- Job: roof of a small quadcopter and the upper part of its four ducts.
- Heights from the floor; x, y from the rotors' middle, nose to -y.
- Frame below: joint at z 26, bores 58 at (±46.5, ±32), pins 1.2 x 2 at (±75.8, ±22.5). Tapping screws 1.7 come up to z 29.6 at (±27, 0), (±55.3, 0), (±17.2, ±45).
- Clip-on guards on the deck, z 31: hooks reach in to radius 31.75 about each rotor, 1.4 below the deck; pegs 1.6 x 2.2 at (±58.3, 0).
- Button 8.8 across at (0, 2), top z 41.3; its flange, top z 38.6, may rise 0.4.
- Camera 20 wide, its rear sweeping 12.4 about y -39.5, z 26; 3 mm pivots to be capped.
- Video board 23 x 41, centred at (0, 2), top z 33.8, to be held down.
- Tilt servo in the frame, x -9.7 to 6.3, y -26.7 to -19.9, top z 36.6, its tab up to z 38.6 at x 1.8 to 2.8, to be kept down; the camera's flat cable crosses it at x -4.5 to 1.5. Wire link from servo to camera, outer side at x 11.4, z 29 to 32, to be kept in its holes. Foam washer 9 x 2 on the camera's right pivot (-x), to be squeezed to 1.5.
- Falls of 1.5 m; 200,000 yearly.

The shell closes everything from above and takes crashes on its edges, so it is moulded in ABS, with a 1.1 mm roof.

Each throat opens from 58 mm at the joint to 63.6 mm at the deck, which leads the air in. The lip is 1.2 mm thick and reaches a radius of 32.4 mm, 0.7 mm beyond the wall under it. That ledge gives the guard's hooks 0.65 mm of bite without any undercut across the mould's opening.

Inside, drafted posts and ribs do the holding, so that the shell needs no fasteners of its own beyond eight pilots of 1.35 mm. Four posts end on the video board's corners. Blocks with 3.3 mm half seats cap the camera's pivots. A collar ends at z 39, 0.4 mm above the button's flange, and guides the cap. The brow over the camera starts 9 mm above and 9 mm behind its axis, a corner 12.7 mm away, so the 12.4 mm sweep passes.

CAD program (build123d, mm):

```python
"""Upper shell."""

import math
from functools import cache
from build123d import *

WALL, ROOF_WALL = 1, 1.1
DRAFT, LEAD_IN = 1, 0.5
BOSS_D = 3.6
PILOT_D = 1.35
ROTOR_X, ROTOR_Y = 46.5, 32
BORE_R, BAND_R, BELL_R, LIP_R = 29, 30.1, 31.7, 32.4
DECK_Z, SEAM_Z, TRAY_Z = 31, 26, 21.5
LIP_T = 1.2
WEB_ANGLE = 123  # where the front and rear webs leave the rings
WAIST_X = 66.5  # centre of the hollow between two rings
CHAMBER = (104, 85)  # hollow inside the deck
SPOKE_ANGLE = 138  # the frame's inner spoke in the front left duct; the frame's pin stands 120 degrees short of it
CORNERS = [("front left", 1, -1, "CW", 14), ("front right", -1, -1, "CCW", 53), ("rear right", -1, 1, "CW", 46), ("rear left", 1, 1, "CCW", 104)]
HULL_X = 15
NOSE_Y, CHEEK_Y, TIP_X = -54.6, -50, 11.4
TAIL_Y, TAIL_LEAN = 51.5, 20
NOTCH_X, BROW_Y, BROW_Z = 10.8, -30.5, 35
SHOULDER_R, EDGE_R = 1.8, 0.4
FUSELAGE = [
    (-55, 14.3, 28.4, 0.3, 0), (-50, 13.6, 33.5, 0.7, 0), (-45, 13, 36.5, 0.9, 0), (-40, 12.7, 38.2, 1, 0),
    (-35, 12.5, 39.2, 1.1, 0.1), (-30, 12.4, 39.8, 1.1, 0.3), (-25, 12.4, 40.3, 1.1, 1.2), (-20, 12.4, 40.7, 1.1, 3.1),
    (-15, 12.4, 41, 1.1, 6), (-10, 12.4, 41.2, 1.1, 10.6), (-5, 12.4, 41.3, 1.1, 17.5), (0, 12.4, 41.3, 1.1, 23),
    (5, 12.3, 41.2, 1.1, 17.5), (10, 12.2, 41.1, 1.1, 10.6), (15, 12.1, 40.9, 1.1, 6), (20, 11.9, 40.6, 1.1, 3.1),
    (25, 11.7, 40.2, 1.1, 1.4), (30, 11.5, 39.7, 1.1, 0.6), (35, 11.2, 39.1, 1.2, 0.4), (40, 10.9, 38.5, 1.5, 0.3),
    (45, 10.5, 37.6, 1.9, 0.2), (50, 10.1, 36.3, 2.3, 0), (55, 9.7, 34.6, 2.6, 0),
]
PANEL_W, PANEL_L, PANEL_Y, PANEL_RISE, PANEL_RIM = 20.8, 22, -17.7, 0.7, 1.3
BUTTON_Y, BUTTON_D, BUTTON_TOP = 2, 8.8, 41.3
FLANGE_Z = 38.6
BUTTON_LIFT = 0.4
COLLAR_Z = FLANGE_Z + BUTTON_LIFT
BELLY_LEAN = 2.5
SHORT_SCREWS = [(s * x, 0) for s in (1, -1) for x in (27, 55.3)]
LONG_SCREWS = [(sx * 17.2, sy * 45) for sx in (1, -1) for sy in (1, -1)]
PIN_R, PIN_D, PIN_L, LUG_D = 30.8, 1.2, 2, 3.2
PEG_X, PEG_D, PEG_L = 58.3, 1.6, 2.2  # a peg under the bar keeps the guard from sliding off its hooks
PIVOT_Y, PIVOT_D = -39.5, 3
BARREL_X = 10
SEAT_X = 11.6
PIVOT_X = 13.3
CAP_PLAY = 0.3
WASHER_GAP = 1.5
SERVO_X, SERVO_Y = 6.3, -23.3
SERVO_W = 6.8
SERVO_H = 14
KEEPER_Y, KEEPER_Z, KEEPER_T = -19, 28.2, 2  # rear end, lower edge and thickness of the rib along the link's whole sweep
VIDEO_W, VIDEO_L, VIDEO_T, VIDEO_Y, VIDEO_Z = 23, 41, 0.8, BUTTON_Y, 33


def polar(r, angle, about=(0, 0)):
    return (about[0] + r * math.cos(math.radians(angle)), about[1] + r * math.sin(math.radians(angle)))


def tan(angle):
    return math.tan(math.radians(angle))


def turned(*profile):
    """A solid of revolution about z from (r, z) corners."""
    with BuildPart() as part:
        with BuildSketch(Plane.XZ):
            with BuildLine():
                Polyline(*profile, close=True)
            make_face()
        revolve(axis=Axis.Z)
    return part.part


def post(d, root, tip, draft=DRAFT):
    """A drafted round boss or core pin, d across at its root."""
    r = d / 2
    return turned((0, root), (r, root), (r - abs(tip - root) * tan(draft), tip), (0, tip))


def pad(x0, x1, y0, y1, root, tip, draft=DRAFT, corner=0):
    """A drafted rib, pad or pocket along z, x0 to x1 and y0 to y1 at its root."""
    with BuildPart() as part:
        with BuildSketch(Plane(((x0 + x1) / 2, (y0 + y1) / 2, root), x_dir=(1, 0, 0), z_dir=(0, 0, tip - root))):
            if corner:
                RectangleRounded(abs(x1 - x0), abs(y1 - y0), corner)
            else:
                Rectangle(abs(x1 - x0), abs(y1 - y0))
        extrude(amount=abs(tip - root), taper=draft)
    return part.part


def slab(x0, x1, *outline):
    """A side outline of (y, z) corners, drawn out from x0 to x1."""
    with BuildPart() as part:
        with BuildSketch(Plane.YZ.offset(x0)):
            with BuildLine():
                Polyline(*outline, close=True)
            make_face()
        extrude(amount=x1 - x0, dir=(1, 0, 0))
    return part.part


def rail(y0, y1, *outline):
    """A cross section of (x, z) corners, drawn out from y0 to y1."""
    return slab(-y1, -y0, *outline).rotate(Axis.Z, -90)


def rod(d, x0, x1, y, z):
    """A cylinder along x."""
    return Solid.make_cylinder(d / 2, abs(x1 - x0), Plane((min(x0, x1), y, z), z_dir=(1, 0, 0)))


SIDES = [(sx, sy) for _, sx, sy, *_ in CORNERS]
ROTORS = [(sx * ROTOR_X, sy * ROTOR_Y) for sx, sy in SIDES]
PINS = [(sx * x, -sy * y) for sx, sy in SIDES for x, y in [polar(PIN_R, SPOKE_ANGLE - 120, (ROTOR_X, -ROTOR_Y))]]
PEGS = [(s * PEG_X, 0) for s in (1, -1)]


def deck_outline(r):
    """Plan of the four rings of radius r with their webs."""
    centre = (ROTOR_X, -ROTOR_Y)
    waist = math.degrees(math.atan2(ROTOR_Y, WAIST_X - ROTOR_X))
    leave, hollow = polar(r, -WEB_ANGLE, centre), polar(r, waist, centre)
    root = (NOTCH_X / 2, leave[1] + (leave[0] - NOTCH_X / 2) * tan(WEB_ANGLE - 90))
    flip = lambda p: (p[0], -p[1])
    with BuildSketch() as plan:
        with BuildLine():
            Polyline((0, root[1]), root, leave)
            ThreePointArc(leave, polar(r, -30, centre), hollow)
            ThreePointArc(hollow, (WAIST_X - math.dist(hollow, (WAIST_X, 0)), 0), flip(hollow))
            ThreePointArc(flip(hollow), flip(polar(r, -30, centre)), flip(leave))
            Polyline(flip(leave), flip(root), (0, -root[1]))
            mirror(about=Plane.YZ)
        make_face()
    return plan.sketch.face()


def deck(r, root, tip, taper=0):
    """The deck's plan drawn from one height to another, narrowing toward the second."""
    with BuildPart() as part:
        with BuildSketch(Plane((0, 0, root), x_dir=(1, 0, 0), z_dir=(0, 0, tip - root))):
            add(deck_outline(r))
        extrude(amount=abs(tip - root), taper=taper)
    return part.part


def fuselage_section(y, shoulder, top, fall, reach, inset, slope):
    """Crown, rounded shoulders, leaning sides and the skirts that sink into the deck."""
    corner, seam = Vector(shoulder, y, top - fall), Vector(HULL_X, y, SEAM_Z)
    down = (seam - corner).normalized()
    sink = inset * math.hypot(1, slope)
    side = lambda z: seam + down * ((z - SEAM_Z) / down.Z) + Vector(inset / down.Z, 0, 0)
    corner, top = side(corner.Z - sink), top - sink
    crown = Vector(corner.X - SHOULDER_R, y, top - fall * (1 - SHOULDER_R / corner.X) ** 2)
    knuckle = side(crown.Z - 2 * fall * crown.X / corner.X ** 2 * SHOULDER_R)
    flank = knuckle + down * SHOULDER_R
    toe_z = min(DECK_Z - 0.5 - inset, flank.Z - 2.5)
    knee, toe = side(toe_z + 1.2 + 0.11 * reach), side(toe_z) + Vector(reach, 0, 0)
    foot = side(TRAY_Z - 3)
    runs = [(crown, knuckle, flank), (flank, knee, knee + (toe - knee) * 0.2, toe), (toe, foot)]
    other = lambda p: Vector(-p.X, y, p.Z)
    curve = lambda points: Edge.make_bezier(*points) if len(points) > 2 else Edge.make_line(*points)
    return Wire([curve((other(crown), Vector(0, y, 2 * top - crown.Z), crown)), *map(curve, runs), curve((foot, other(foot))),
                 *(curve([other(p) for p in run[::-1]]) for run in runs[::-1])])


@cache
def fuselage_loft(inset=0):
    last = len(FUSELAGE) - 1
    near = [(FUSELAGE[max(k - 1, 0)], FUSELAGE[min(k + 1, last)]) for k in range(last + 1)]
    return Solid.make_loft([fuselage_section(*row, inset, (b[2] - a[2]) / (b[0] - a[0])) for row, (a, b) in zip(FUSELAGE, near)])


def nose_and_tail(inset, way, tail_lean):
    """What the cheeks' facets and the tail's face leave, above (1) or below (-1) the seam."""
    lean = (CHEEK_Y - NOSE_Y) / (HULL_X - TIP_X)

    def outline(rise):
        nose = NOSE_Y + 0.05 + inset + rise * tan(BELLY_LEAN)
        tip = TIP_X - inset / 2
        tail = TAIL_Y - inset - rise * tan(tail_lean)
        half = [(tip, nose), (ROTOR_X, nose + (ROTOR_X - tip) * lean), (ROTOR_X, tail)]
        return Wire.make_polygon([(x, y, SEAM_Z + way * rise) for x, y in half + [(-x, y) for x, y in half[::-1]]])

    return Solid.make_loft([outline(-1 if inset else 0), outline(SEAM_Z)], ruled=True)


@cache
def fuselage(inset=0):
    """The body above the seam; with an inset, the room inside it."""
    return (fuselage_loft(inset) & nose_and_tail(inset, 1, TAIL_LEAN)).solid()


def notch(back, root, tip, corner=2):
    """The camera's recess, NOTCH_X to each side at the height tip."""
    more = abs(tip - root) * tan(DRAFT / 2)
    return pad(-NOTCH_X - more, NOTCH_X + more, NOSE_Y - 25, back + more, root, tip, DRAFT / 2, corner)


def bell_mouth():
    """The air's way through one duct lip."""
    with BuildPart() as part:
        with BuildSketch(Plane.XZ):
            with BuildLine():
                throat, lip = (BORE_R, SEAM_Z), (BELL_R + 0.1, DECK_Z + 0.03)
                Bezier(throat, (BORE_R + 0.05, DECK_Z - 2.2), (BORE_R + 0.7, DECK_Z - 0.4), lip)
                Polyline(lip, (lip[0], DECK_Z + 0.3), (0, DECK_Z + 0.3), (0, TRAY_Z - 4), (BORE_R, TRAY_Z - 4), throat)
            make_face()
        revolve(axis=Axis.Z)
    return part.part


def chamber(root, tip):
    return pad(-CHAMBER[0] / 2, CHAMBER[0] / 2, -CHAMBER[1] / 2, CHAMBER[1] / 2, root, tip)


def pivot_seats(play):
    return rod(PIVOT_D + play, -PIVOT_X - play / 2, PIVOT_X + play / 2, PIVOT_Y, SEAM_Z)


def cheek_rib(x0, x1, y0, y1, root, tip):
    """A drafted block in a cheek. Its inner face meets the seam's height at x0, and has a lead-in at its free edge."""
    side, way, less = math.copysign(1, x0), math.copysign(1, tip - root), abs(tip - root) * tan(DRAFT / 2)
    face = lambda z: (x0 + side * way * (z - SEAM_Z) * tan(DRAFT / 2), z)
    with BuildPart() as rib:
        add(rail(y0, y1, face(root), face(tip - way * LEAD_IN), (x0 + side * LEAD_IN, tip), (x1 - side * less, tip), (x1, root)))
        add(slab(min(x0, x1) - 1, max(x0, x1) + 1, (y0, root), (y0 + less, tip), (y1 - less, tip), (y1, root)), mode=Mode.INTERSECT)
    return rib.part


def pivot_blocks(root):
    """Blocks that carry the pivot seats, from the height root to the seam. The right one squeezes the friction washer."""
    return [cheek_rib(x, math.copysign(PIVOT_X + 1.4, x), PIVOT_Y - 3.5, PIVOT_Y + 3, root, SEAM_Z) for x in (SEAT_X, -BARREL_X - WASHER_GAP)]


def roof_panel():
    """The raised panel behind the brow, with its sunk field."""
    outline = lambda less: pad(less - PANEL_W / 2, PANEL_W / 2 - less, PANEL_Y - PANEL_L / 2 + less, PANEL_Y + PANEL_L / 2 - less, BUTTON_TOP - 3.5, BUTTON_TOP + 2, 0, 2.8 - less)
    with BuildPart() as panel:
        add(fuselage_loft().moved(Location((0, 0, PANEL_RISE))) & outline(0))
        fillet([e for e in panel.edges() if e.bounding_box().min.Z > BUTTON_TOP - 3], EDGE_R)
        add(outline(PANEL_RIM) - fuselage_loft().moved(Location((0, 0, PANEL_RISE - 0.25))), mode=Mode.SUBTRACT)
    return panel.part


def recess():
    return notch(BROW_Y, BUTTON_TOP + 2, SEAM_Z - 1)


def cowl():
    """The body above the seam, with the camera's recess and the blend that runs round cheeks and brow."""
    with BuildPart() as body:
        add(fuselage())
        add(recess(), mode=Mode.SUBTRACT)
        fillet([e for e in body.edges().filter_by(GeomType.BSPLINE) if abs(e.center().X) < NOTCH_X + 0.3 and e.center().Y < BROW_Y + 0.3], EDGE_R)
    return body.part


def shell_room():
    """The hollow of the upper shell; what is left out of it stands as walls, ribs and bosses."""
    roof, under = BUTTON_TOP + 1, SEAM_Z - 2
    flare = lambda z: BAND_R + (z - SEAM_Z) * 0.3
    with BuildPart() as room:
        add(fuselage(ROOF_WALL))
        add(chamber(SEAM_Z - 1, DECK_Z - LIP_T))
        with Locations(*ROTORS):  # duct walls
            add(turned((0, under), (flare(under), under), (flare(DECK_Z + 1), DECK_Z + 1), (0, DECK_Z + 1)), mode=Mode.SUBTRACT)
        add(pad(-NOTCH_X - WALL, NOTCH_X + WALL, BROW_Y - 2.5, BROW_Y + WALL + 0.6, roof, BROW_Z), mode=Mode.SUBTRACT)  # brow
        add(pivot_blocks(roof), mode=Mode.SUBTRACT)
        add(cheek_rib(SEAT_X, SEAT_X + KEEPER_T, PIVOT_Y, KEEPER_Y, roof, KEEPER_Z), mode=Mode.SUBTRACT)  # keeps the link in its holes
        for x in (-8, SERVO_X - 1.8):  # ribs over the servo, clear of the flat cable
            add(pad(x - 0.7, x + 0.7, SERVO_Y - 3, SERVO_Y + 3, roof, SEAM_Z - SERVO_W / 2 + SERVO_H + 0.3), mode=Mode.SUBTRACT)
        with Locations((0, BUTTON_Y)):  # collar that guides the button
            add(post(BUTTON_D + 2.8, roof, COLLAR_Z), mode=Mode.SUBTRACT)
        with Locations((0, VIDEO_Y)), GridLocations(VIDEO_W - 4.2, VIDEO_L - 3.5, 2, 2):  # posts that hold the video board's corners down
            add(post(1.8, roof, VIDEO_Z + VIDEO_T), mode=Mode.SUBTRACT)
        with Locations(*SHORT_SCREWS[::2]):
            add(post(BOSS_D + 0.2, DECK_Z + 4, under), mode=Mode.SUBTRACT)
    return room.part


@cache
def make_upper_shell():
    under_lip = DECK_Z - LIP_T
    with BuildPart() as shell:
        add(deck(LIP_R, under_lip, DECK_Z))
        fillet(shell.edges().group_by(Axis.Z)[-1], 0.5)
        add(deck(BELL_R, under_lip, SEAM_Z, math.degrees(math.atan2(BELL_R - BAND_R, under_lip - SEAM_Z))))
        add(deck(LIP_R, SEAM_Z, under_lip) & pad(-HULL_X - 0.4, HULL_X + 0.4, NOSE_Y, -NOSE_Y, SEAM_Z, DECK_Z, 0))  # roots of the webs
        with Locations(*PINS):
            add(post(LUG_D, under_lip + 0.1, SEAM_Z, 2 * DRAFT))
        add(recess(), mode=Mode.SUBTRACT)
        add(cowl())
        add(roof_panel())
        with Locations(*ROTORS):
            add(bell_mouth(), mode=Mode.SUBTRACT)
        add(shell_room(), mode=Mode.SUBTRACT)
        with Locations((0, BUTTON_Y)):
            add(post(BUTTON_D + 0.35, BUTTON_TOP + 1, COLLAR_Z - 1, DRAFT / 2), mode=Mode.SUBTRACT)
            add(post(BUTTON_D + 0.3 + 2 * LEAD_IN, COLLAR_Z, COLLAR_Z + 1, 45), mode=Mode.SUBTRACT)
        add(pivot_seats(CAP_PLAY), mode=Mode.SUBTRACT)
        with Locations(*SHORT_SCREWS, *LONG_SCREWS):
            add(post(PILOT_D, SEAM_Z, DECK_Z - 0.9, 0), mode=Mode.SUBTRACT)
        with Locations(*PEGS):
            add(post(PEG_D + 0.15, DECK_Z, DECK_Z - PEG_L - 0.2, 0), mode=Mode.SUBTRACT)
        with Locations(*PINS):  # sockets for the frame's pins
            add(post(PIN_D + 0.2, SEAM_Z, SEAM_Z + PIN_L + 0.3, 0), mode=Mode.SUBTRACT)
    return shell.part


result = make_upper_shell()
```
